Eighteen brittle magnets are glued to the shaft of a small servo motor, and this part must keep them, and any chips, on the rotor if the glue lets go at 3,000 rpm. They stand in three rows of six, each row 25 mm long and turned 6.67 degrees from the last, and together form a cylinder 24 mm in diameter and 75 mm long, with narrow gaps between neighbours; each magnet weighs about 6 g, with its centre of mass 10.1 mm from the axis. The rotor turns inside a slotted stator of 25.4 mm bore, whose field alternates through the part, in a dry, closed housing, and 1,000 rotors are built a year.

The only room is the 0.7 mm between magnets and stator, and part of that must stay open as running clearance. I therefore wind resin-wetted glass cloth straight onto the magnets and cure it there. Wound in place, it needs no fitting clearance, as a slide-on sleeve would, and it bonds to all three rows however their gaps are staggered.

Glass does not conduct, so the alternating field drives no eddy currents in it; a metal sleeve would heat up.

The band is 0.3 mm thick, from 24 to 24.6 mm in diameter, which leaves 0.4 mm to the stator all round. The load is small: a loose magnet pulls outward with 0.006 x 0.0101 x 314² = 6 N. A row of six then stretches the band with 6 x 6 / (2 pi) = 6 N over 0.3 x 25 mm, or 0.8 N/mm². The length of 75 mm covers the magnets from end to end.

CAD program (build123d, mm):

```python
"""Rotor band."""

from build123d import *

STACK_L = 75
ROTOR_D = 24
WRAP_D = 24.6
CENTRE = [(0, 0)]


def prism(sketch, z0, z1, mode=Mode.ADD, plane=Plane.XY):
    extrude(plane.offset(z0) * sketch, z1 - z0, dir=plane.z_dir, mode=mode)


def boss(d, z0, z1, spots=CENTRE, plane=Plane.XY, mode=Mode.ADD):
    with BuildSketch() as circles:
        with Locations(*spots):
            Circle(d / 2)
    prism(circles.sketch, z0, z1, mode, plane)


def hole(d, z0, z1, spots=CENTRE, plane=Plane.XY):
    boss(d, z0, z1, spots, plane, Mode.SUBTRACT)


d = WRAP_D
bore = ROTOR_D
length = STACK_L

with BuildPart() as p:
    boss(d, 0, length)
    hole(bore, 0, length)

result = p.part
```
